An upright servo motor stands in front of a press transfer's column, and cables run down beside it. They need a cover that keeps knocks and drips off and lets some 500 W of heat out.

Datum: the column's back, centre line; x is negative to the front. The foot plate's top is at z = −372.

- Column: M6 threads in faces at y = ±138, at x = −184, z = −150, 230 and 610.
- Motor and gearbox: to x = −377, y = ±117 and z = 188.
- Side cheeks of the foot: y = ±135, up to z = −226, sloping down to the front from x = −198. They must stay free.
- A separate roof, joined on, rises from z = 458 at x = −440 to 676 at x = −212.
- A fixed bracket passes at y = −165.
- A sign, 146 × 350 mm, goes on the front.
- 24 a year.

The threads' faces set the inside width at 276 mm. With 2 mm DC01 sheet the hood is 280 mm wide outside and passes the bracket with 25 mm to spare. DC01 bends cleanly and takes paint well.

The front corners are folded in two steps of about 45°. This stiffens the thin sheet and leaves a nose 156 mm wide. Between the bends 151 mm of it is flat, enough for the 146 mm sign. The sheet is bent from the sides in toward the nose. The upper edges follow the roof's slope and are welded to it.

Air enters low, through six slanting slots of 138 × 6 mm in each side, and through the open bottom, 39 mm above the foot plate. Two windows of 72 × 118 mm a side let more heat out. Whether that is enough for 500 W is to be tested.

A notch at the lower rear keeps the foot's cheeks free. Six 7 mm holes take the screws, with 0.5 mm of room all round.

The model, in CadQuery:

```python
"""Hood."""

import math
import cadquery as cq

RIGHT = cq.Vector(1, 0, 0)
BACK = cq.Vector(0, 1, 0)
UP = cq.Vector(0, 0, 1)


def grid(us, vs):
    return [(u, v) for u in us for v in vs]


def row(count, pitch, middle=0):
    return [middle + (k - (count - 1) / 2) * pitch for k in range(count)]


PLATE = 12
SKIN = 2
BEND_R = 4
END_DEPTH = 178
HOOD_FRONT, HOOD_CORNER, HOOD_RIDGE, HOOD_REAR = -440, -376, -212, -172
HOOD_HALF, HOOD_NOSE = 140, 78
HOOD_SILL, HOOD_EAVE, HOOD_TOP = -333, 458, 676
HOOD_SCREW_Z, HOOD_WINDOW_X, HOOD_WINDOW_Z, HOOD_WINDOW = (-150, 230, 610), -288, (85, 325), (72, 118)
HOOD_NOTCH = [(-276, HOOD_SILL), (HOOD_REAR, HOOD_SILL), (HOOD_REAR, -218), (-202, -218), (-202, -257)]
LOUVRE_X, LOUVRE_Z = -272, row(6, 29, -178)


def roof_z(x):
    return HOOD_EAVE + (x - HOOD_FRONT) * (HOOD_TOP - HOOD_EAVE) / (HOOD_RIDGE - HOOD_FRONT)


nose, corner = cq.Vector(HOOD_FRONT, HOOD_NOSE, 0), cq.Vector(HOOD_CORNER, HOOD_HALF, 0)
along = (corner - nose).normalized()
inward = along.cross(UP)
setback = [(BEND_R + SKIN) * math.tan(along.getAngle(way) / 2) for way in (BACK, RIGHT)]
start, end = nose + along * setback[0], corner - along * setback[1]
inner_start, inner_end = start + inward * SKIN, end + inward * SKIN
flat, front_flat = HOOD_CORNER + setback[1], HOOD_NOSE - setback[0]
facet_length = (end - start).Length

# The section of the bent sheet, one half of the hood
part = (
    cq.Workplane("XY", origin=(0, 0, HOOD_SILL))
    .moveTo(HOOD_REAR, HOOD_HALF)
    .lineTo(flat, HOOD_HALF)
    .tangentArcPoint((end.x, end.y), relative=False)
    .lineTo(start.x, start.y)
    .tangentArcPoint((HOOD_FRONT, front_flat), relative=False)
    .lineTo(HOOD_FRONT, 0)
    .lineTo(HOOD_FRONT + SKIN, 0)
    .lineTo(HOOD_FRONT + SKIN, front_flat)
    .tangentArcPoint((inner_start.x, inner_start.y), relative=False)
    .lineTo(inner_end.x, inner_end.y)
    .tangentArcPoint((flat, HOOD_HALF - SKIN), relative=False)
    .lineTo(HOOD_REAR, HOOD_HALF - SKIN)
    .close()
    .extrude(HOOD_TOP - HOOD_SILL)
)

# The front ends at the eave, and the facet rises from there to the corner
above_facet = (
    cq.Workplane(cq.Plane(origin=start, xDir=along, normal=inward))
    .polyline([(-HOOD_HALF, HOOD_EAVE), (0, HOOD_EAVE), (facet_length, roof_z(end.x)),
               (facet_length, HOOD_TOP + SKIN), (-HOOD_HALF, HOOD_TOP + SKIN)])
    .close()
    .extrude(HOOD_HALF, both=True)
)
side = cq.Workplane("XZ", origin=(0, HOOD_HALF, 0))
above_roof = (
    side.polyline([(HOOD_FRONT, roof_z(end.x)), (flat, roof_z(end.x)), (flat + 8, roof_z(flat + 8)),
                   (HOOD_RIDGE - 3, roof_z(HOOD_RIDGE - 3)), (HOOD_RIDGE + 4, HOOD_TOP), (HOOD_FRONT, HOOD_TOP)])
    .close()
    .extrude(HOOD_HALF)
)
part = part.cut(above_facet).cut(above_roof)

# Openings in the side
notch = side.polyline(HOOD_NOTCH).close().extrude(SKIN)
windows = (
    side.pushPoints(grid([HOOD_WINDOW_X], HOOD_WINDOW_Z))
    .rect(*HOOD_WINDOW)
    .extrude(SKIN)
    .edges("|Y")
    .fillet(3)
)
louvres = side.pushPoints(grid([LOUVRE_X], LOUVRE_Z)).slot2D(138, 6, 48).extrude(SKIN)
screws = side.pushPoints(grid([-END_DEPTH - PLATE / 2], HOOD_SCREW_Z)).circle(7 / 2).extrude(SKIN)
part = part.cut(notch).cut(windows).cut(louvres).cut(screws)

result = part.mirror("XZ", union=True)
```
